- A folding propeller has two blades, each turning on an M3 screw. A lower bar on the motor holds the screws at one end; this part holds them at the other.
- Screws: 52 mm apart, evenly about the motor's axis. Their button heads, 5.7 mm across, rest on this part.
- Blade roots are 4 mm thick, with a 0.5 mm washer on each side.
- Two more screws fix the lower bar to the motor, 6 mm each side of the axis, square to the line of the blades. A key must reach them from straight above with this part in place.
- Each blade weighs about 12 g, with its centre of mass 95 mm from the axis, and turns at up to 6,000 rpm.
- 1,600 a year.

At 6,000 rpm each blade pulls outwards with 0.012 × 0.095 × 628² = 450 N. Held by the lower bar alone, the M3 screw would bend under that force 2.5 mm above the bar, at over 800 MPa in its thread. With a bar on each side, each takes about 225 N.

The bridge is milled from 6061 bar, 3 mm thick. Its eyes are 9 mm across with 3.1 mm holes, which leaves 17 mm² beside the hole and a stress of 13 MPa.

Between the eyes it narrows to 6 mm, so a key passes down to the motor screws on either side. A 5.5 mm boss in the middle is 5 mm long, the blade root plus two washers, and keeps the gap open there. It can't do so at the eyes, 26 mm away: 100 N in a screw is enough to bend an eye down by about 0.5 mm, so a screw that is tightened hard pinches its blade. The screws therefore take self-locking nuts under the lower bar, tightened only so far that each blade still turns by hand with light friction. The top edges are bevelled by 0.8 mm, which still leaves a 7.4 mm seat for each head.

The model, in CadQuery:

```python
"""Blade bridge."""

import math

import cadquery as cq

BLADE_PIVOT = 26
BAR_T = 3
BAR_W = 9
WASHER_T = 0.5
ROOT_T = 4
BRIDGE_W = 6
EDGE_BEVEL = 0.8

x = BRIDGE_W / 2
neck = BLADE_PIVOT - math.sqrt((BAR_W / 2) ** 2 - x**2)
tip = BLADE_PIVOT + BAR_W / 2

bridge = (
    cq.Workplane("XY")
    .moveTo(x, -neck)
    .lineTo(x, neck)
    .threePointArc((0, tip), (-x, neck))
    .lineTo(-x, -neck)
    .threePointArc((0, -tip), (x, -neck))
    .close()
    .extrude(BAR_T)
    .edges("|Z")
    .fillet(5)
    .faces(">Z")
    .edges()
    .chamfer(EDGE_BEVEL)
    .faces("<Z")
    .workplane(origin=(0, 0, 0))
    .circle(2.75)
    .extrude(ROOT_T + 2 * WASHER_T)
    .faces(">Z")
    .workplane(origin=(0, 0, 0))
    .pushPoints([(0, -BLADE_PIVOT), (0, BLADE_PIVOT)])
    .hole(3.1)
)

result = bridge
```
